All in mm: stations aft of the nose's tip, heights from the centre line, ovals by half-axes.

- The shell is the removable head of a robotic fish. It slides on from ahead over a chassis whose sides are 40.5 out.
- Nose, glued on at 73: spigot 46.2 x 70.9, 8 long; outside 49.8 x 74.7.
- Rear hull at 192, outside 59.4 x 89.2: spigot 53.9 x 73.4 from 182 to 196, with a 3 mm O-ring at 187. A key at its crown, 16 wide and up to 72.5 high, reaches forward to 176 and meets the belly's bed if the head is upside down. A channel round it, 57.1 x 86.7, has its floor at 196. M4 screws come through that floor 81.5 above and below, slanted 15°.
- Charging bush in the back at 171: body 20 across, flange 24 x 3, face 92.5 high, 13.5 long.
- Threaded bush in each flank at 131, 36 low: body 9 x 6.5, flange 12 x 2, face 48 out.
- Reed switch, 6 x 6 and 24 long, glued under the crown at 135, its top 82 high.
- Ballast, 1.1 kg, from 90 to 165, sliding up to 6 forward and 14 aft, underside 65 low, lands on a 3 mm rubber pad.
- Fresh water, 0.2 bar either way; 50 mm drops onto the keel; 20 a year.

The head has to seal on an oval, take a landing on its keel and still slide off by hand. I print it in resin on its axis, so that the layers run round the seal, and mill the bore and rim.

The wall is 3.5 mm. The bore is 54 x 73.5 mm, with an 18° lead-in over its last 2.5 mm for the O-ring. That oval is rounder than the hull: the rim is 3 mm thick at the flanks, less at its lead-in, where the rear hull's channel supports it, and 13 mm at crown and keel, where the M4 inserts need resin round them.

The belly has a solid bed 32 mm wide, its top 68 mm low, so the ballast's pad presses on the keel and not on a thin shell.

Bosses back the two flank bushes, and their ends are coned to guide the chassis past. The charging bush sits in a boss 30 mm across on the back. A small eye under the crown holds the head's leads.

CAD program (FreeCAD, mm):

```python
"""Front hull: x to starboard, y up from the centre line, z aft from the nose's tip. A name in _S is a station on z."""

import math
import FreeCAD as App
import Part
from FreeCAD import Vector

HALF_DEPTH = 90
HALF_WIDTH = 60
DEEPEST_S = 165
NOSE_SEAM_S = 73
HULL_SEAM_S = 192
STEP_S = 396
STEP_HALF_DEPTH = 50
RUN_POWER = 1.8  # fullness of the run from the deepest section to the step
WALL = 3.5
PRINT_PLAY = 0.2
NOSE_SPIGOT = 8
HULL_SPIGOT = 10
SOCKET_BLEND = 4
HULL_SOCKET = (54, 73.5)  # half width and depth of the main seal's bore; it leaves a thick land at crown and keel for the seam screws
RAMP_L, RAMP_ANGLE = 2.5, 18
RAMP_RISE = RAMP_L * math.tan(math.radians(RAMP_ANGLE))
RIM = (57, 86.6)
RIM_L = 4
RIM_S = HULL_SEAM_S + RIM_L
SEAM_SCREW_Y = 81.5
SEAM_SLANT = 15
SEAM_INSERT_SINK = 0.9
BONDED_D, INSERT_PLAY = {3: 4.6, 4: 6}, 0.2  # resin doesn't melt, so its inserts are grooved ones, set in epoxy
INSERT_LENGTH = {3: 6, 4: 8}
DIMPLE_S, DIMPLE_Y, DIMPLE_D = 131, -36, 13
DIMPLE_FLOOR_X, DIMPLE_BOSS_D = 48, 19
FLANK_BUSH_D, FLANK_BUSH_L, FLANK_FLANGE_D, FLANK_FLANGE_T = 9, 6.5, 12, 2
PORT_S, BOSS_D, BOSS_FOOT_D, BOSS_TOP = 171, 30, 39, 95
CAP_D = 24
CAP_T = 2.5
BUSH_D = 20
BUSH_FLANGE = 3
FRAME_T = 2.5
DECK_Y = -22.5
BALLAST_H = 40
BALLAST_Y = DECK_Y - FRAME_T
KEEL_PAD = (30, 3, 88)
KEEL_PAD_S = 85
BED_W = 32
BED_Y = BALLAST_Y - BALLAST_H - KEEL_PAD[1]
REED_S, REED_Y, REED = 135, 82, (6, 6, 24)
EYE_S, EYE_Y, EYE, EYE_WALL = 110, 70, (12, 5.5, 3), 2  # the leads of the front hull are knotted behind this eye; knots undrawn
UP = Vector(0, 1, 0)
OUT = {1: Vector(1, 0, 0), -1: Vector(-1, 0, 0)}
SIDES = (1, -1)
SEAM_SCREWS = {side: App.Placement(Vector(0, side * SEAM_SCREW_Y, RIM_S), App.Rotation(Vector(1, 0, 0), -side * SEAM_SLANT)) for side in SIDES}  # on the rim's end, z aft, toward the screw's head


def section(s, wall=0):
    """Half width and half depth at a station, that far under the surface: an ellipsoid ahead, a power curve behind."""
    if s < DEEPEST_S:
        share = math.sqrt(1 - ((DEEPEST_S - s) / (DEEPEST_S - wall)) ** 2)
        return (HALF_WIDTH - wall) * share, (HALF_DEPTH - wall) * share
    depth = HALF_DEPTH - (HALF_DEPTH - STEP_HALF_DEPTH) * ((s - DEEPEST_S) / (STEP_S - DEEPEST_S)) ** RUN_POWER
    return depth * HALF_WIDTH / HALF_DEPTH - wall, depth - wall


def oval(s, size, inset=0):
    """An elliptical wire across the hull."""
    ellipse = Part.Ellipse(Vector(0, inset - size[1], s), Vector(size[0] - inset, 0, s), Vector(0, 0, s))
    return Part.Wire(ellipse.toShape())


def ovals(start, end, wall=0, steps=6):
    return [oval(s, section(s, wall)) for s in (start + (end - start) * k / steps for k in range(steps + 1))]


def loft(wires, ruled=False):
    return Part.makeLoft(wires, True, ruled, False, 8)


def block(xs, ys, zs):
    return Part.makeBox(xs[1] - xs[0], ys[1] - ys[0], zs[1] - zs[0], Vector(xs[0], ys[0], zs[0]))


def about(middle, size):
    return middle - size / 2, middle + size / 2


def ramped(size, start, mouth):
    """Sections of an oval bore whose mouth leads an O-ring in."""
    return [oval(start, size), oval(mouth - RAMP_L, size), oval(mouth, size, -RAMP_RISE)]


NOSE_SOCKET = section(NOSE_SEAM_S, WALL)

socket_s, boss_x = HULL_SEAM_S - HULL_SPIGOT - 1, DIMPLE_FLOOR_X - FLANK_BUSH_L
blend_s = socket_s - SOCKET_BLEND

room = loft(ovals(NOSE_SEAM_S + NOSE_SPIGOT + 1, blend_s, WALL))
for side in SIDES:  # bosses behind the dimples, coned to lead the frame in
    room = room.cut(Part.makeCone(DIMPLE_D / 2, DIMPLE_BOSS_D / 2, 2, Vector(side * boss_x, DIMPLE_Y, DIMPLE_S), OUT[side]))
    room = room.cut(Part.makeCylinder(DIMPLE_BOSS_D / 2, HALF_WIDTH / 2, Vector(side * (boss_x + 2), DIMPLE_Y, DIMPLE_S), OUT[side]))
room = room.cut(block(about(0, REED[0] + 4), (REED_Y, HALF_DEPTH), about(REED_S, REED[2] + 2)))
room = room.cut(block(about(0, EYE[0] + 2 * EYE_WALL), (EYE_Y - EYE[1] / 2 - EYE_WALL, HALF_DEPTH), about(EYE_S, EYE[2])))
room = room.fuse(block(about(0, EYE[0]), about(EYE_Y, EYE[1]), about(EYE_S, EYE[2])))

bed = loft(ovals(KEEL_PAD_S - 1, socket_s - 1, WALL / 2))
bed = bed.common(block(about(0, BED_W), (-HALF_DEPTH, BED_Y), (NOSE_SEAM_S, HULL_SEAM_S)))

hull = loft(ovals(NOSE_SEAM_S, HULL_SEAM_S, steps=8))
hull = hull.fuse(loft([oval(HULL_SEAM_S, RIM), oval(RIM_S - 0.5, RIM), oval(RIM_S, RIM, 0.5)], ruled=True))
boss = Part.makeCone(BOSS_FOOT_D / 2, BOSS_D / 2, 11, Vector(0, BOSS_TOP - 11, PORT_S), UP)
hull = hull.fuse(boss.rotated(Vector(0, BOSS_TOP, PORT_S), UP, 90))
hull = hull.cut(room)
hull = hull.cut(Part.Face(oval(NOSE_SEAM_S, NOSE_SOCKET)).extrude(Vector(0, 0, NOSE_SPIGOT + 2)))
socket = loft([oval(blend_s, section(blend_s, WALL + PRINT_PLAY)), *ramped(HULL_SOCKET, socket_s, RIM_S)], ruled=True)
hull = hull.cut(socket.rotated(Vector(0, 0, 0), Vector(0, 0, 1), 180))
hull = hull.fuse(bed)

for place in SEAM_SCREWS.values():
    top = place.multVec(Vector(0, 0, SEAM_INSERT_SINK))
    inward = place.Rotation.multVec(Vector(0, 0, -1))
    hull = hull.cut(Part.makeCylinder((BONDED_D[4] + INSERT_PLAY) / 2, 2 * SEAM_INSERT_SINK + INSERT_LENGTH[4] + 1, top, inward))

port_depth = BOSS_TOP - HULL_SOCKET[1] + 2
port = Part.makeCylinder((BUSH_D + PRINT_PLAY) / 2, port_depth, Vector(0, BOSS_TOP - port_depth, PORT_S), UP)
counterbore = Part.makeCylinder(CAP_D / 2 + PRINT_PLAY, CAP_T + BUSH_FLANGE + 1, Vector(0, BOSS_TOP - CAP_T - BUSH_FLANGE, PORT_S), UP)
hull = hull.cut(port).cut(counterbore)

for side in SIDES:
    floor = Vector(side * DIMPLE_FLOOR_X, DIMPLE_Y, DIMPLE_S)
    hull = hull.cut(Part.makeCone((FLANK_FLANGE_D + PRINT_PLAY) / 2, DIMPLE_D / 2 + 1, 10, floor, OUT[side]))
    hull = hull.cut(Part.makeCylinder((FLANK_FLANGE_D + PRINT_PLAY) / 2, FLANK_FLANGE_T, floor, OUT[-side]))
    hull = hull.cut(Part.makeCylinder((FLANK_BUSH_D + PRINT_PLAY) / 2, FLANK_BUSH_L, floor, OUT[-side]))

result = hull.removeSplitter()
Part.show(result)
```
